A bin shed's lid shuts onto a rectangular frame, 690 mm wide and 775 mm deep outside, which lies on four posts of 25 mm square tube set flush in its corners. This part is the frame's front member, over the doorway. Its underside is 1,075 mm above the ground; the door's top edge is 4 mm lower, and the lid's rim comes down to 1,103 mm. Under each corner of the frame a 20 mm square stub is welded on, which brings in up to 18 Nm when the shed is pushed sideways. A 200 N parcel may land at mid-span. The member is in full view and in the rain, and 3,000 are needed a year.

The rail is 304 stainless square tube, 25 x 25 x 0.8 mm, so it sits flush on the posts and leaves 3 mm under the lid's rim. It needs no coat outdoors.

Both ends are sawn to 45 degrees, 690 mm long outside and 640 mm inside. Welded all round to the mitred side members, they close the tube against rain and leave no open end in view.

With the parcel at mid-span, 200 N × 665 mm / 4 = 33 Nm. Over a section modulus of about 585 mm³ that is 57 MPa, and the rail sags about 0.9 mm of the 4 mm above the door.

The corner radius is 1.6 mm, which leaves a flat 21.8 mm wide for the 20 mm stub and a small weld. The thin wall under that stub is the weak place. I estimate that it yields at about 27 Nm, against 18 Nm, and that needs a test.

The part in CadQuery (millimetres):

```python
"""Front rail. Along x, mitred, with its inner face toward +y.

The origin is the middle of the tube, 1,087.5 mm above the ground.
"""

import cadquery as cq

WIDTH = 690
TUBE = 25
WALL, TUBE_R = 0.8, 1.6


def rounded_bar(size, r, length):
    return (
        cq.Workplane("YZ")
        .rect(size, size)
        .extrude(length / 2, both=True)
        .edges("|X")
        .fillet(r)
    )


def box_tube(size, wall, r, length):
    return rounded_bar(size, r, length).cut(
        rounded_bar(size - 2 * wall, r - wall, length)
    )


length = WIDTH

# The mitres run at 45 degrees through the tube's centre line at these x
mitre_x = (length - TUBE) / 2

# Plan of the rail between its mitres, wider than the tube in y
mitred = (
    cq.Workplane("XY")
    .polyline(
        [
            (-mitre_x - TUBE, -TUBE),
            (mitre_x + TUBE, -TUBE),
            (mitre_x - TUBE, TUBE),
            (-mitre_x + TUBE, TUBE),
        ]
    )
    .close()
    .extrude(TUBE, both=True)
)

result = box_tube(TUBE, WALL, TUBE_R, length + 2 * TUBE).intersect(mitred)
```
